The hub carries the film disc of an optical encoder on the rear end of a motor shaft. The motor drives a screw with a 25.4 lead, and the disc has 1,000 lines, so runout shows up as position error.

Stations count rearward from the motor's rear face.
- Shaft end: 12.68 diameter from 6.3 to 13.5, with a flat 6 from the axis. Ahead of 6.3 the shaft is 14 in diameter, and the hub stops against that shoulder. An M3 x 4 set screw at 10.7 bears on it.
- Disc: 50.8 outside, 20.04 bore, 0.2 thick, underside at 7.8. It is bonded on from the rear and must run flat in a slot with 0.8 on either side.
- The slotted reader starts 19 from the axis.
- The cover's roof is at 15.
- The hub must come off for service. 5,000 a year.

Runout decides how this part is made. I turn it from 6061 bar and cut the bore and the disc's seat in one chucking, so they share an axis and stand square.

The 12.7 bore has 0.02 of play on the shaft. The set screw pushes that to one side, which puts the hub 0.01 off centre, and the bond gap lets the disc sit another 0.02 off. At a line radius of about 24 this costs up to 0.03/24 x 25.4/2π = 0.005 mm of travel.

A flange 23 across and 1.5 thick puts its rear face at 7.8, where the disc lies on a ledge 1.5 wide. The 20 diameter behind it centres the disc. The hub fills the 7.2 of shaft.

The wall is 3.65, enough for seven M3 threads, and the 4 mm set screw ends flush with the outside.

The model, in FreeCAD:

```python
"""Hub. Its front end lies at z = 0, which is 6.3 behind the motor's rear face; Z points to the rear."""

import FreeCAD as App
import Part
from FreeCAD import Vector

FRONT_BELL_L, STACK_L, REAR_BELL_L = 10, 24, 11
STACK_END = FRONT_BELL_L + STACK_L
MOTOR_L = STACK_END + REAR_BELL_L
LEAD_IN = 0.3
SHAFT_END = 58.5
STUB_D = 12.7
DISC_H = 7.8
HUB_D = 20
HUB_FLANGE_D = 23
HUB_FLANGE_T = 1.5
SET_D = 3
SET_H = 4.4
HUB_Y = MOTOR_L + DISC_H - HUB_FLANGE_T
HUB_L = SHAFT_END - HUB_Y


def revolved(profile):
    """A solid of revolution about Z from (diameter, z) corners."""
    points = [Vector(d / 2, 0, z) for d, z in profile]
    face = Part.Face(Part.makePolygon(points + points[:1]))
    return face.revolve(Vector(0, 0, 0), Vector(0, 0, 1), 360)


c = LEAD_IN
hub = revolved([(STUB_D + 2 * c, 0), (HUB_FLANGE_D, 0), (HUB_FLANGE_D, HUB_FLANGE_T), (HUB_D, HUB_FLANGE_T), (HUB_D, HUB_L - c), (HUB_D - 2 * c, HUB_L), (STUB_D, HUB_L), (STUB_D, c)])
hub = hub.cut(Part.makeCylinder(SET_D / 2, HUB_D, Vector(0, 0, SET_H), Vector(0, 1, 0)))

result = hub
Part.show(result)
```
